Please design the small lid over the front end of a power supply. Datum: x right from centre, y back from the front plane, z up from the underside. The top may not pass z 40.

It closes the area between side walls 74 apart, from y 0 to the main lid. A full-height fan and its sealing film fill x -4.5 to 37 up to y 31, so keep out of there.

It rests at z 39.2 on two tapped M3 tabs, at (-32.8, 51.5) and (-9.9, 4.4), and on the main lid's lip, which spans x ±26 and y 59.5 to 63.5. Behind the lip the main lid rises to full height; outside x ±26 its edge is at y 65.5. An M3 screw can also enter through the right wall at y 44, z 33.

A latch spring slides beneath, up to z 38.6. Yearly need: 100,000.

Between the tabs at z = 39.2 and the limit at z = 40 there is room for exactly 0.8 of sheet. The lid is galvanised steel DX51D of that thickness, from a progressive die. Its flat underside clears the latch spring by 0.6.

The outline follows the neighbours. The front right is cut away for the fan back to y = 31. The rear edge stops at y = 63.5 over the lip and runs on to y = 65.2 at both sides, 0.3 short of the main lid.

Both tabs are left of centre, so two top screws alone would leave the right side free to lift. A skirt folds down inside the right wall to z = 28, from y = 36.5 back. It has a drawn collar with 1.8 of thread for the third screw. The top holes are countersunk to keep the heads within the height.

The part in FreeCAD (millimetres):

```python
"""Front cover."""

import math

import FreeCAD as App
import Part
from FreeCAD import Vector

WIDTH = 76
HEIGHT = 40
BASE_T = 1.0
SHEET_T = 0.8
SHEET_R = 0.65
INSIDE, ROOF = WIDTH / 2 - BASE_T, HEIGHT - SHEET_T
SEAM_Y = 65.5
LIP_HALF = 26
LIP_RUN = 2
TOP_SCREWS = [(-32.8, 51.5), (-9.9, 4.4)]
HOOD_SCREW, HOOD_SKIRT_Y, HOOD_SKIRT_Z = (44, 33), 36.5, 28  # the front cover's skirt, inside the right wall
M3 = 3
COLLAR_H = 1.0
SINK_D = 5.4
SINK_HOLE = 4.3
FILM_X = -4.5
FILM_Y = 31


def rounded_plate(corners, z, thickness):
    """A polygonal plate; a corner's third number is its radius."""
    points = [Vector(corner[0], corner[1], z) for corner in corners]
    plate = Part.Face(Part.makePolygon(points + points[:1])).extrude(Vector(0, 0, thickness))
    for x, y, radius in (corner for corner in corners if len(corner) == 3):
        middle = Vector(x, y, z + thickness / 2)
        edges = [edge for edge in plate.Edges if edge.CenterOfMass.distanceToPoint(middle) < 1e-4]
        plate = plate.makeFillet(radius, edges)
    return plate


half, end, notch, flat = INSIDE - 0.2, SEAM_Y - 0.3, LIP_HALF + 0.3, INSIDE - SHEET_T - SHEET_R
step = SEAM_Y - LIP_RUN
plan = [(-half, 0, 0.8), (FILM_X, 0, 1.2), (FILM_X, FILM_Y, 0.5), (flat, FILM_Y, 0.5), (flat, end), (notch, end, 0.5), (notch, step, 0.5),
        (-notch, step, 0.5), (-notch, end, 0.5), (-half, end, 0.5)]


def skirt_point(x, z):
    return Vector(x, HOOD_SKIRT_Y, z)


def bend(radius):
    """A quarter arc from the roof down to the skirt."""
    z = ROOF - SHEET_R
    diagonal = radius * math.sqrt(0.5)
    return Part.Arc(
        skirt_point(flat, z + radius),
        skirt_point(flat + diagonal, z + diagonal),
        skirt_point(flat + radius, z),
    ).toShape()


# the bent sheet from the roof down into the skirt
top = Part.makePolygon([
    skirt_point(flat, ROOF),
    skirt_point(flat - 1, ROOF),
    skirt_point(flat - 1, HEIGHT),
    skirt_point(flat, HEIGHT),
])
side = Part.makePolygon([
    skirt_point(INSIDE, ROOF - SHEET_R),
    skirt_point(INSIDE, HOOD_SKIRT_Z),
    skirt_point(INSIDE - SHEET_T, HOOD_SKIRT_Z),
    skirt_point(INSIDE - SHEET_T, ROOF - SHEET_R),
])
profile = Part.Wire(top.Edges + [bend(SHEET_R + SHEET_T)] + side.Edges + [bend(SHEET_R)])
skirt = Part.Face(profile).extrude(Vector(0, end - HOOD_SKIRT_Y, 0))

cover = rounded_plate(plan, ROOF, SHEET_T).fuse(skirt).removeSplitter()
for x, y in TOP_SCREWS:
    hole = Part.makeCylinder(SINK_HOLE / 2, SHEET_T, Vector(x, y, ROOF))
    sink = Part.makeCone(0, SINK_D / 2, SINK_D / 2, Vector(x, y, HEIGHT - SINK_D / 2))
    cover = cover.cut(hole).cut(sink)

# the tapped collar on the skirt's inner side
wall = Vector(INSIDE, *HOOD_SCREW)
collar = Part.makeCylinder((M3 + SHEET_T) / 2, SHEET_T + COLLAR_H, wall, Vector(-1, 0, 0))
thread = Part.makeCylinder(M3 / 2, SHEET_T + COLLAR_H, wall, Vector(-1, 0, 0))
cover = cover.fuse(collar).removeSplitter().cut(thread)

result = cover.removeSplitter()
Part.show(result)
```
